Datum: spindle axis, at the shoulder on which the pulley sits; sizes in mm.
- Job: drives a side brush of a cleaning robot from a round belt at reduced speed.
- Belt: 1.5 cord, its middle 1.7 above the datum. The driving pulley has a running diameter of 10 and turns at 310 rpm; the brush should turn at about 140.
- Spindle end: 5.8 across with two flats 4.5 apart at the datum, 3.35 long, narrowing upward by 0.7° a side.
- Held down by a washer 8 across and a screw into the spindle.
- Below: a fixed bearing boss, 9.2 across, ends 0.25 under the datum. The pulley keeps the spindle from dropping when the robot is lifted.
- Torque: about 6 mN m, and 20 mN m when the belt slips on a jammed brush.
- Dust and hair; 400,000 a year.

From 310 to 140 rpm takes 2.2 to 1, so the belt runs on a diameter of 22. At slip it pulls with 20 / 11 = 1.8 N more on one side than on the other.

The groove is round and slightly wider than the cord, 1.65 against 1.5. The belt lies in it without being wedged. When hair jams the brush, the belt slips on the driving pulley, which it wraps less.

The hole copies the spindle's flats with 0.15 of play, so torque doesn't depend on the screw. The pulley is 3.4 thick and the spindle's end 3.35 long, so the washer clamps the pulley rather than the spindle. The hub is 9.2 across, wide enough for the whole washer, and its underside rests on the bearing boss when the robot is lifted. Acetal slides well there.

Between hub and rim the web is only 1.5 thick. Two slides form the groove. The gate is under the web, outside the boss, where its stub can't rub.

The model, in OpenSCAD:

```openscad
// Large pulley.

$fn = 180;

DRAFT = 0.7;  // degrees, on each side of the keyed hole
BELT_D = 1.5;
PULLEY_T = 3.4;
LARGE_PULLEY = 22;
PULLEY_KEY = [5.8, 4.5];
eps = 0.01;

// A circle with two flats that face x, cut from z = 0 to h; it narrows toward the top.
module flatted_hole(d, flats, h) {
    low = eps * tan(DRAFT);
    high = (h + eps) * tan(DRAFT);
    intersection() {
        translate([0, 0, -eps])
            cylinder(h = h + 2 * eps, r1 = d / 2 + low, r2 = d / 2 - high);
        rotate([90, 0, 0])
            linear_extrude(d + 1, center = true)
                polygon([
                    [-flats / 2 - low, -eps],
                    [flats / 2 + low, -eps],
                    [flats / 2 - high, h + eps],
                    [-flats / 2 + high, h + eps]
                ]);
    }
}

// Half section of a blank with a round groove for the belt, whose middle runs on diameter d.
module pulley_rim(d) {
    groove = 0.55 * BELT_D;
    difference() {
        square([d / 2 + 0.6, PULLEY_T]);
        translate([d / 2 + groove - BELT_D / 2, PULLEY_T / 2])
            circle(groove);
        polygon([
            [d / 2 + 0.1, PULLEY_T / 2 - groove + 0.02],
            [d / 2 + 1, PULLEY_T / 2 - groove - 0.1],
            [d / 2 + 1, PULLEY_T / 2 + groove + 0.1],
            [d / 2 + 0.1, PULLEY_T / 2 + groove - 0.02]
        ]);
    }
}

difference() {
    rotate_extrude()
        difference() {
            pulley_rim(LARGE_PULLEY);
            polygon([
                [4.6, PULLEY_T + eps],
                [4.6, PULLEY_T],
                [4.7, 1.5],
                [8.7, 1.5],
                [8.8, PULLEY_T],
                [8.8, PULLEY_T + eps]
            ]);
        }
    flatted_hole(PULLEY_KEY[0] + 0.15, PULLEY_KEY[1] + 0.15, PULLEY_T);
}
```
